The upright tower of a small submarine ends in a mouth that a lid closes by hand. This part makes that mouth. Depths are measured down from its sealing face.
- Tower pipe: PVC, 125 mm outside, 118.6 bore, its end at 13 mm.
- Lid: M110 x 2 thread from 9.5 to 18 mm deep. Its O-ring lies between 1.3 and 4 mm and wants a 112 mm bore. The lid stops on a land 122 mm across.
- Switch shelf: 104 mm disc resting at 25 mm, with two M3 screws 97 mm apart. Leads and air need an opening of at least 80 mm below it.
- Water at 5 m presses the lid down with 480 N; opening it may take 5 N m.
- Quantity: one a year.

The flange joins a PVC pipe for good, so it is turned from PVC and cemented in by a 118.45 mm spigot, 20 mm long.

The mouth steps inward. First comes a 112 mm seal bore, 6 mm deep with a 0.8 mm lead-in, so the O-ring never touches a thread. Then the M110 x 2 thread runs to 21 mm, with a 4 mm run-out behind it. The lid's tip at 18 mm cannot bottom.

The lid's 480 N lands on the face between 113.6 and 122 mm, about 1,550 mm², or 0.3 MPa.

The shelf's ledge is part of the same turning: 8 mm thick at 25 mm depth, with an 88 mm opening. Its thickness gives the two M3 threads 8 mm of length. The rim is 134 mm across.

CAD program (FreeCAD, mm):

```python
"""Tower flange."""

import FreeCAD as App
import Part
from FreeCAD import Vector

BOND = 0.15  # play of a cemented seat, on the diameter
LEAD_IN = 0.5  # chamfer on seats and spigots
PIPE_BORE = 118.6  # the tower pipe is bored out to this, so that the flange's seat is true
SPIGOT_D = PIPE_BORE - BOND
FLANGE_D, FLANGE_RIM, FLANGE_SLEEVE_D, FLANGE_HEAD = 134, 6, 129, 13
LID_THREAD = 110
LID_SEAL_D = 112
LID_RELIEF_W = 4
SEAL_LAND = 6
LEDGE_DEPTH, LEDGE_T, LEDGE_BORE = 25, 8, 88  # carries the switch shelf
SHELF_SCREW_SPAN = 97


def half_section(*corners):
    """Half section of a round piece from (diameter, z) corners. A third number chamfers that corner."""
    points = []
    for i, (d, z, *edge) in enumerate(corners):
        corner = Vector(d / 2, 0, z)
        if edge:
            for d2, z2, *_ in (corners[i - 1], corners[(i + 1) % len(corners)]):
                direction = Vector(d2 / 2, 0, z2) - corner
                direction.normalize()
                points.append(corner + direction * edge[0])
        else:
            points.append(corner)
    return Part.Face(Part.makePolygon(points + [points[0]]))


def lid_socket(thread_end):
    """Corners of a flange's mouth, from the floor of the thread's relief outward."""
    relief = LID_THREAD + 1
    return [(relief, -thread_end - LID_RELIEF_W), (relief, -thread_end), (LID_THREAD, -thread_end), (LID_THREAD, -SEAL_LAND), (LID_SEAL_D, -SEAL_LAND), (LID_SEAL_D, 0, 0.8)]


def flange_outside(lap):
    """Rim, sleeve and spigot of a flange, down from its sealing face."""
    return [(FLANGE_D, 0, LEAD_IN), (FLANGE_D, -FLANGE_RIM, 1), (FLANGE_SLEEVE_D, -FLANGE_RIM), (FLANGE_SLEEVE_D, -FLANGE_HEAD, 1),
            (SPIGOT_D, -FLANGE_HEAD), (SPIGOT_D, -FLANGE_HEAD - lap, 1)]


bottom = -LEDGE_DEPTH - LEDGE_T
section = half_section(*lid_socket(LEDGE_DEPTH - LID_RELIEF_W), *flange_outside(-bottom - FLANGE_HEAD), (LEDGE_BORE, bottom, LEAD_IN), (LEDGE_BORE, -LEDGE_DEPTH))
flange = section.revolve(Vector(0, 0, 0), Vector(0, 0, 1), 360)
for x in (SHELF_SCREW_SPAN / 2, -SHELF_SCREW_SPAN / 2):
    flange = flange.cut(Part.makeCylinder(3 / 2, LEDGE_T, Vector(x, 0, bottom)))  # M3 for the shelf

result = flange
Part.show(result)
```
